A sliding glass door on a balance hangs from a ball slide, and this rail carries the slide. It is fixed only at the rear. Measure forward from the rear wall's back face, up from the slide's screw line, and outward from the rail's inner face.
- Rear wall supports it up to 43 mm: M3 screws at 13 and 28 mm, 3 mm dowels at 5 and 36 mm.
- A front cap starts at 216 mm; its M3 screws are at 196 and 209 mm. All four screws thread into the slide.
- Slide: 213 mm long, 16 mm high, 8.5 mm thick. The door's glass, 3 mm, hangs outside it and reaches 8 mm above the line. Fastener heads stand out 1.1 mm more.
- Hide the slide from outside and above.
- Door and slide: 5.3 N at 112 mm. The lid adds 0.7 N at the tip, which may sag 0.2 mm.
- 3,000 a year, and as many right-handed.

The same section all along, open below for the door, points to an extrusion: 6063-T6, sawn to 216 mm. Turned end for end, the section also makes the right-hand rail, so one die serves both.

The inner web is 2 mm thick and 21 mm high and takes every hole, so all are made in one set-up. It alone keeps the tip's sag near 0.03 mm over the 173 mm that stand free (I = 2 x 21³ / 12 = 1,540 mm⁴).

The roof's top lies 13 mm above the screw line, and its underside clears the glass by more than 1 mm. An outer skirt comes down to 15 mm below the line and hides the slide. Its inside is at least 15 mm out, and the fastener heads end at 12.6 mm from the slide's seat, or 14.6 mm out, so they pass.

The front dowel gets a close round hole, and the rear one a slot 1 mm longer, so two dowels cannot fight over the length.

CAD program (CadQuery, mm):

```python
"""Left rail. From the top front corner of its inner face."""

import cadquery as cq

DOWEL = 3
FIT = 0.02
FIT_SLOT = 1  # of the rail's two dowel fits, one is a slot so much longer than wide
RAIL_Y = -86
RAIL_Z = 360
RAIL_WALL = 2
RAIL_OUTSIDE = [(0, -21), (0, 0), (12.5, 0), (17, -4), (17, -12), (16.5, -28), (15, -28)]
RAIL_INSIDE = [(15.2, -4.8), (11.8, -2), (RAIL_WALL, -2), (RAIL_WALL, -21)]
SLIDE_Z = 347
CAP_SCREWS = (-79, -66)
RAIL_SCREWS = (102, 117)
RAIL_DOWELS = (94, 125)
WALL_BACK = 130

side = -1

rail = (
    cq.Workplane("XZ")
    .polyline([(side * x, z) for x, z in RAIL_OUTSIDE + RAIL_INSIDE])
    .close()
    .extrude(-(WALL_BACK - RAIL_Y))
    .edges("|Y")
    .fillet(0.4)
)

inner_face = cq.Workplane("YZ")
rail = (
    rail.copyWorkplane(inner_face)
    .pushPoints([(y - RAIL_Y, SLIDE_Z - RAIL_Z) for y in CAP_SCREWS + RAIL_SCREWS])
    .hole(3.4, 3)
)

# For two pins in a row: the hole sets the place, and the slot only the angle.
hole_at, slot_at = [(y - RAIL_Y, SLIDE_Z - RAIL_Z) for y in RAIL_DOWELS]
rail = rail.copyWorkplane(inner_face).pushPoints([hole_at]).hole(DOWEL + FIT, 3)
rail = (
    rail.copyWorkplane(inner_face)
    .pushPoints([slot_at])
    .slot2D(FIT_SLOT + DOWEL + FIT, DOWEL + FIT)
    .cutBlind(-3)
)

result = rail
```
